- Holds an M12 proximity switch that gives a robot's lower arm its reference position.
- Coordinates: z = 0 is the flat on top of the turret's cheek; x runs along the cheek, y across it toward the arm.
- Fixing: two M6 threads at (±18, −30). The flat extends from there to y −44 and beyond.
- Switch axis: parallel to y, at x −55, z 108. The flat leans 1.2° away from the arm, so the arm's flank passes at y +24 at the foot and at y +26.3 at the switch; the switch's nose should stand 4 mm from it, of 8 mm sensing range. Below z 35 a gusset on the arm passes at y +12, and below z 40 a lug on the arm's back passes at y +9.
- The switch is threaded over its length and held by two nuts, 18 mm across flats.
- Load: a 30 g switch and its lead, shaken by the arm.
- 300 a year; indoor dust.

The switch sits 108 mm up and 55 mm to one side of its fixing, and its 4 mm gap must not wander when the arm jerks. I use an angle of 5 mm S235, cut by laser and bent once with a 5 mm inside radius, then zinc-plated.

The foot is 64 mm wide and 44 mm deep, with two 6.6 mm holes. The upright starts at the full 64 mm, spreads sideways to about 105 mm at z 45, and then narrows to a round end of 20 mm radius, which gives the nuts a full seat. The wide root keeps the leaning part stiff.

The upright stands at y 0 to −5, so the arm's lug clears it by 9 mm, the gusset by 12 mm and the flank by 24 mm or more, and only the switch's nose and one nut reach out. The hole is 12.5 mm. The gap is set with the nuts, so the bend needs no close tolerance.

CAD program (FreeCAD, mm):

```python
"""Front switch bracket."""

import math

import FreeCAD as App
import Part
from FreeCAD import Vector

CLEAR = {3: 3.4, 4: 4.5, 5: 5.5, 6: 6.6, 8: 9, 10: 11, 12: 13.5, 16: 17.5, 20: 22}
SWITCH_EYES = {"front": (-55, 108), "rear": (130, 42)}
BRACKET_SCREWS = [(-18, -30), (18, -30)]
BRACKET_T = 5


def hub(x, y, r):
    return x, y, r, "hub"


def outline(*nodes):
    """A face from corners (x, y), rounded corners (x, y, r) and, counter-clockwise, hubs that the edge wraps round."""
    runs, edges = [], []
    for a, b in zip(nodes, nodes[1:] + nodes[:1]):
        ra, rb = (n[2] if len(n) == 4 else 0 for n in (a, b))
        start, end = Vector(a[0], a[1], 0), Vector(b[0], b[1], 0)
        span = end - start
        lean = App.Rotation(Vector(0, 0, 1), math.degrees(math.asin((ra - rb) / span.Length)))
        way = lean.multVec(span).normalize()
        out = Vector(way.y, -way.x, 0)
        runs.append([start + out * ra, end + out * rb, way])
    turns = list(zip(nodes, runs[-1:] + runs[:-1], runs))
    for node, before, after in turns:
        if len(node) == 3:
            back = node[2] * math.tan(before[2].getAngle(after[2]) / 2)
            before[1], after[0] = before[1] - before[2] * back, after[0] + after[2] * back
    for node, before, after in turns:
        assert (after[1] - after[0]).dot(after[2]) > -1e-6, f"no room for the radius after {node}"
        if len(node) > 2:
            r = node[2]
            inward = (after[2] - before[2]).normalize()
            half = before[2].getAngle(after[2]) / 2
            shift = -r if len(node) == 4 else r / math.cos(half) - r
            middle = Vector(node[0], node[1], 0) + inward * shift
            edges.append(Part.Arc(before[1], middle, after[0]).toShape())
        if (after[1] - after[0]).Length > 1e-6:
            edges.append(Part.LineSegment(after[0], after[1]).toShape())
    return Part.Face(Part.Wire(edges))


def switch_bracket(*edge, eye, hole=12.5):
    """An angle: its foot on z = 0 toward -Y, its upright on y = 0 with a hole for an M12 proximity switch."""
    t = BRACKET_T

    # bent strip, inside radius t: section x, y along global Y, Z
    section = outline((-44, 0), (0, 0, 2 * t), (0, 22), (-t, 22), (-t, t, t), (-44, t))
    strip = section.extrude(Vector(0, 0, 64))
    strip.Placement = App.Placement(Vector(-32, 0, 0), App.Rotation(Vector(1, 1, 1), 120))

    # upright plate, from y = 0 to y = -t
    upright = outline((-32, 22), (32, 22), *edge).extrude(Vector(0, 0, t))
    upright.Placement = App.Placement(Vector(0, 0, 0), App.Rotation(Vector(1, 0, 0), 90))

    bracket = strip.fuse(upright).removeSplitter()
    bracket = bracket.cut(Part.makeCylinder(hole / 2, t, Vector(eye[0], -t, eye[1]), Vector(0, 1, 0)))
    for x, y in BRACKET_SCREWS:
        bracket = bracket.cut(Part.makeCylinder(CLEAR[6] / 2, t, Vector(x, y, 0)))
    return bracket


result = switch_bracket((20, 70, 20), hub(*SWITCH_EYES["front"], 20), (-80, 40, 10), eye=SWITCH_EYES["front"])
Part.show(result)
```
